Three motor wires run along a channel in the underside of a drone's arm, and this part closes it.

Datum: the arm's hinge axis at x 0, y 0, with z 0 on the arm's lower face and z up into the arm (mm). The channel is 5.86 wide about y 3. It stays open for the wires up to x 14, and runs into a round motor pod, 14.9 inside, centred at (71, 3). Two bosses with holes for 1.4 tapping screws end at z 2.3, at x 25 and x 56 on the channel's centreline. The screws' heads are 2.7 across and 1.16 high. In the pod, the motor's screw heads come down to z 1.7, and the wires keep above z 1.8. The arm's two bosses are 3 mm across, and the wires pass beside them, above z 2.3.

Nothing may stand out below the arm, which folds close over a table. The arm is ABS. Handling is the only load. 100,000 a year.

With handling as the only load, a thin plate will do. I make it 1.1 mm thick, in ABS like the arm, so that both look alike. That leaves 0.6 mm under the motor's screw heads.

The plate is 5.6 mm wide, with a slanted end, and grows into a disc of 14.7 mm under the motor. The gaps at its sides are then about 0.1 mm, small enough to look closed and wide enough to drop in.

Screw heads must not stand out, and 1.1 mm is too thin to sink them. So at each screw a boss of 5.1 mm rises to z 2.3 and meets the arm's own boss. Its recess is 3.0 mm across and 1.3 mm deep, and takes the whole head with 1 mm of plastic above it. The part has no undercut.

The part in FreeCAD (millimetres):

```python
"""Left rear cover. Its lower face lies at z 34 here, which is z 0 in the brief."""

import math
import FreeCAD as App
import Part
from FreeCAD import Vector

SKIN = 1.1
SMALL_CLEAR = 1.6
SMALL_HEAD = 3.0
ARM_LOW = 34.0
ARM_TOP = 44.0
POD_D = 17.2
ARMS = {  # reach to the motor, the beam's sides, where the beam rises on each side
    "rear": dict(reach=71, sides=(-1, 7), rise=(12.4, 10.6))}
COVER_SCREWS = (25, 56)


def slope(height, draft):
    return abs(height) * math.tan(math.radians(draft))


def pin(d, at, z0, z1, draft=0.0):
    """A round boss or core, d across at z0, narrowing toward z1 by the draft."""
    base = Vector(at[0], at[1], z0)
    if not draft:
        return Part.makeCylinder(d / 2, z1 - z0, base)
    return Part.makeCone(d / 2, d / 2 - slope(z1 - z0, draft), z1 - z0, base)


def motor_centre(kind):
    return (ARMS[kind]["reach"], sum(ARMS[kind]["sides"]) / 2)


def beam_plan(kind, start=0.0, end=0.0, inset=0.0):
    """The full-height part of the beam, which begins on a slant."""
    arm = ARMS[kind]
    (low, high), (a, b) = arm["sides"], arm["rise"]
    lean = (b - a) / (high - low)
    shift = start + inset * math.hypot(1, lean)
    right = arm["reach"] - 5 + end - inset
    return [(a + lean * inset + shift, low + inset), (right, low + inset),
            (right, high - inset), (b - lean * inset + shift, high - inset)]


kind = "rear"

centre = motor_centre(kind)
points = [Vector(x, y, ARM_LOW) for x, y in beam_plan(kind, 1.3, 0, 1.2)]
beam = Part.Face(Part.makePolygon(points + points[:1])).extrude(Vector(0, 0, SKIN))
cover = beam.fuse(pin(POD_D - 2.5, centre, ARM_LOW, ARM_LOW + SKIN)).removeSplitter()
for x in COVER_SCREWS:
    at = (x, centre[1])
    cover = cover.fuse(pin(SMALL_HEAD + 2.1, at, ARM_LOW + 0.5, ARM_LOW + 2.3, 1))
    cover = cover.cut(pin(SMALL_HEAD, at, ARM_LOW, ARM_LOW + 1.3))
    cover = cover.cut(pin(SMALL_CLEAR, at, ARM_LOW, ARM_TOP))

result = cover.removeSplitter()
Part.show(result)
```
